Front panel of a machine's hand-swung control box

- Datum: the centre of the panel; x to the right, y up.
- The box's frame has an opening of 202 x 252 mm. Slots 3.2 mm wide run round its inside and widen the room to 214 x 264 mm. Solid corner blocks fill the slots' corners, beyond x ±101 and y ±126 mm together. The frame's bottom member is fitted last.
- Touch screen at (0, 45): it needs a cut-out of 132 x 80 mm and clips in from the front; its bezel is 138 x 86 mm.
- Six standard 22 mm push buttons at x −71, 0 and 71, y −44 and −90 mm. The one at (−71, −44) is the emergency stop, with a 40 mm head.
- Load: a hard slap on the stop, taken as 200 N.
- Indoors, touched daily, wiped clean.
- 40 a year.

At 40 a year a flat plate with cut-outs is a laser job without tooling. It is 3.04 mm sheet of aluminium 5052-H32, powder coated for handling and wiping.

- **Fastening:** none. The plate slides up the side slots before the frame's bottom member closes them, so no screws show. The slots leave 0.16 mm over the bare sheet for the coating; the fit is to be tested.
- **Outline:** 213.6 x 263.6 mm, 0.2 mm a side short of the slots' floors, and held 5.8 mm deep along every edge. The corners are notched to clear the corner blocks by 0.3 mm.
- **Openings:** 132 x 80 mm for the screen, and six holes of 22.3 mm, the standard size for these buttons.
- **Thickness:** suppose the 46 mm strip of one button row takes the slap alone. The moment is 200 x 30 x 172 / 202 = 5,100 N mm. Beside the hole the section modulus is 23.7 x 3.04² / 6 = 36.5 mm³, so the stress is 140 MPa, below the sheet's yield of about 190 MPa.

The part in OpenSCAD (millimetres):

```openscad
// Pendant face.

$fn = 96;

GA11 = 3.04;
BUTTON_HOLE = 22.3;  // IEC 60947-5-1
PENDANT_W = 250;
PENDANT_H = 300;
RIM = 24;
SCREEN_CUTOUT = [132, 80];
FACE_INSET = 18;
SCREEN_Y = 45;
BUTTON_X = [-71, 0, 71];
BUTTON_Y = [-44, -90];
eps = 0.01;

function about(half, middle = 0) = [middle - half, middle + half];

module block(x, y, z) {
    translate([x[0], y[0], z[0]])
        cube([x[1] - x[0], y[1] - y[0], z[1] - z[0]]);
}

// A rectangle with round corners, from z0 to z1.
module slab(w, h, r, z0, z1, at = [0, 0]) {
    translate([at[0], at[1], z0])
        linear_extrude(z1 - z0)
            offset(r)
                square([w - 2 * r, h - 2 * r], center = true);
}

// Reaches to inset from the outside, and is notched for the corners.
module pendant_plate(inset, z) {
    block(about(PENDANT_W / 2 - inset), about(PENDANT_H / 2 - RIM - 0.3), [z, z + GA11]);
    block(about(PENDANT_W / 2 - RIM - 0.3), about(PENDANT_H / 2 - inset), [z, z + GA11]);
}

module face() {
    difference() {
        pendant_plate(FACE_INSET + 0.2, -GA11);
        slab(SCREEN_CUTOUT[0], SCREEN_CUTOUT[1], 1, -GA11 - eps, eps, [0, SCREEN_Y]);
        for (x = BUTTON_X, y = BUTTON_Y)
            translate([x, y, -GA11 - eps])
                cylinder(h = GA11 + 2 * eps, d = BUTTON_HOLE);
    }
}

face();
```
